End fitting of a delta robot's forearm: it holds a plastic cup that runs on a ball. Datum: the ball's centre, z along the rod, y away from the ball's stud.

- Cup: 23 mm across, pressed in from −y, from y −1 to 9; its 14.8 mm back boss runs on to y 12.
- Tube: 16 mm outside, 13 bore, bonded on from z 85.
- A 4 mm grooved pin crosses at z 48, y 0, along x. A roller runs on it at each side, its inner end 5.6 mm from the middle.
- A spring stirrup straddles the fitting there, 18.6 mm between its legs.
- Rod load 650 N in lasting duty, reversing, and 860 N in a hard stop; the spring pulls 116 N toward −y.
- It moves with the arm, so mass counts.
- 1800 a year.

Lasting, reversing load on a thin ring decides the material: 7075-T6. The fitting is turned from bar, then its head is milled flat and bored for the cup.

The head is a 14 mm radius ball cut to 12 mm thick. The rod's axis lies at y 4.5, near the middle of that thickness, so the neck meets the ring almost centrally. Every pull bends the ring where it joins the 14 mm neck, and a blend of R8 spreads that bending. I estimate 145 MPa there at 650 N, to be tested. A 2 mm lip with a 15 mm hole stops the cup and lets its back through.

The shank is 18 mm, inside the stirrup's 18.6 with 0.3 mm to each leg. Flats bring it to 11 mm at the pin, to clear the rollers. The pin's hole has 2.5 mm of wall toward −y at the middle and 0.6 mm at the flats. A 17 mm shank would save 4 g, but the hole would just break out of it at the flats, on the side to which the spring pulls. A 12.8 mm spigot, 25 long, leaves 0.1 mm of glue gap all round in the tube. A 9 mm bore, 50 deep, takes out weight.

The model, in FreeCAD:

```python
"""Socket. The rod's axis is Z, so the ball's centre lies at y -4.5; the cup opens toward -y."""

import math
import FreeCAD as App
import Part
from FreeCAD import Vector

DRILL_POINT = 0.3  # times the diameter, 118 degrees
BOND = 0.2  # off a bonded spigot's diameter
LEAD_IN = 0.5
LINER_D = 23
LINER_FROM = -1
LINER_TO = 9
HEAD_R, HEAD_W, ROD_OFFSET, LIP_HOLE = 14, 12, 4.5, 15
CUP_CHEEK = LINER_FROM - ROD_OFFSET  # from the rod's axis
SOCKET_NECK = 14
SHANK_D = 18  # leaves 0.6 of wall beside the spring pin's hole, where the flats cut it
SOCKET_LENGTH = 85
NECK_END, CHEEK_END, SHANK_FROM = 20, 22, 30
HEAD_BLEND = 8  # the ring runs smoothly into the neck, where each pull on the rod bends it
SOCKET_SPIGOT, SOCKET_BORE, SOCKET_BORE_DEPTH, TUBE_BORE = 25, 9, 50, 13
SPRING_AT = 48
SPRING_PIN = 4
FLATS = 11
FLAT_LENGTH = 14
FLAT_RUNOUT = 5


def drilled(d, depth):
    """A blind hole, down from z = 0, with the drill's point."""
    point = DRILL_POINT * d
    hole = Part.makeCylinder(d / 2, depth, Vector(0, 0, -depth))
    return hole.fuse(Part.makeCone(0, d / 2, point, Vector(0, 0, -depth - point)))


def bore(d, depth):
    """A fitting bore, down from z = 0, with a lead-in at its mouth."""
    r = d / 2
    hole = Part.makeCylinder(r, depth, Vector(0, 0, -depth))
    return hole.fuse(Part.makeCone(r, r + LEAD_IN, LEAD_IN, Vector(0, 0, -LEAD_IN)))


def slot(x, z):
    """An upright slot through the shank along y, centred on (x, z)."""
    r, h, y = FLAT_RUNOUT, FLAT_LENGTH / 2, -SHANK_D
    a, b = Vector(x - r, y, z - h), Vector(x + r, y, z - h)
    c, d = Vector(x + r, y, z + h), Vector(x - r, y, z + h)
    wire = Part.Wire([
        Part.Arc(a, Vector(x, y, z - h - r), b).toShape(),
        Part.LineSegment(b, c).toShape(),
        Part.Arc(c, Vector(x, y, z + h + r), d).toShape(),
        Part.LineSegment(d, a).toShape(),
    ])
    return Part.Face(wire).extrude(Vector(0, 2 * SHANK_D, 0))


HEAD_COVE = (SOCKET_NECK / 2 + HEAD_BLEND, math.sqrt((HEAD_R + HEAD_BLEND) ** 2 - (SOCKET_NECK / 2 + HEAD_BLEND) ** 2))  # the centre of the socket's blend
HEAD_ROOT = tuple(v * HEAD_R / (HEAD_R + HEAD_BLEND) for v in HEAD_COVE)

end, spigot = SOCKET_LENGTH + SOCKET_SPIGOT, (TUBE_BORE - BOND) / 2

root = Vector(HEAD_ROOT[0], 0, HEAD_ROOT[1])
half_angle = math.atan2(HEAD_COVE[1], HEAD_COVE[0]) / 2
blend_middle = Vector(HEAD_COVE[0] - HEAD_BLEND * math.cos(half_angle), 0, HEAD_COVE[1] - HEAD_BLEND * math.sin(half_angle))
outline = [Vector(r, 0, z) for r, z in (
    (SOCKET_NECK / 2, HEAD_COVE[1]), (SOCKET_NECK / 2, NECK_END), (SHANK_D / 2, SHANK_FROM), (SHANK_D / 2, SOCKET_LENGTH),
    (spigot, SOCKET_LENGTH), (spigot, end - LEAD_IN), (spigot - LEAD_IN, end), (0, end), (0, -HEAD_R))]
section = Part.Wire(
    [Part.Arc(root, blend_middle, outline[0]).toShape()]
    + Part.makePolygon(outline).Edges
    + [Part.Arc(outline[-1], Vector(HEAD_R, 0, 0), root).toShape()])
socket = Part.Face(section).revolve(Vector(0, 0, 0), Vector(0, 0, 1), 360)

socket = socket.cut(drilled(SOCKET_BORE, SOCKET_BORE_DEPTH).translated(Vector(0, 0, end)))

for y in (CUP_CHEEK + HEAD_W, CUP_CHEEK - HEAD_R):
    socket = socket.cut(Part.makeBox(3 * HEAD_R, HEAD_R, 2 * SHANK_FROM,
                                     Vector(-1.5 * HEAD_R, y, CHEEK_END - 2 * SHANK_FROM)))

cup = App.Placement(Vector(0, CUP_CHEEK, 0), App.Rotation(Vector(1, 0, 0), 90))
socket = socket.cut(bore(LINER_D, LINER_TO - LINER_FROM).transformed(cup.toMatrix()))
socket = socket.cut(Part.makeCylinder(LIP_HOLE / 2, 2 * HEAD_R, Vector(0, -HEAD_R, 0), Vector(0, 1, 0)))

for side in (-1, 1):
    socket = socket.cut(slot(side * (FLATS / 2 + FLAT_RUNOUT), SPRING_AT))

socket = socket.cut(Part.makeCylinder(SPRING_PIN / 2, SHANK_D, Vector(-SHANK_D / 2, -ROD_OFFSET, SPRING_AT), Vector(1, 0, 0)))

result = socket.removeSplitter()
Part.show(result)
```
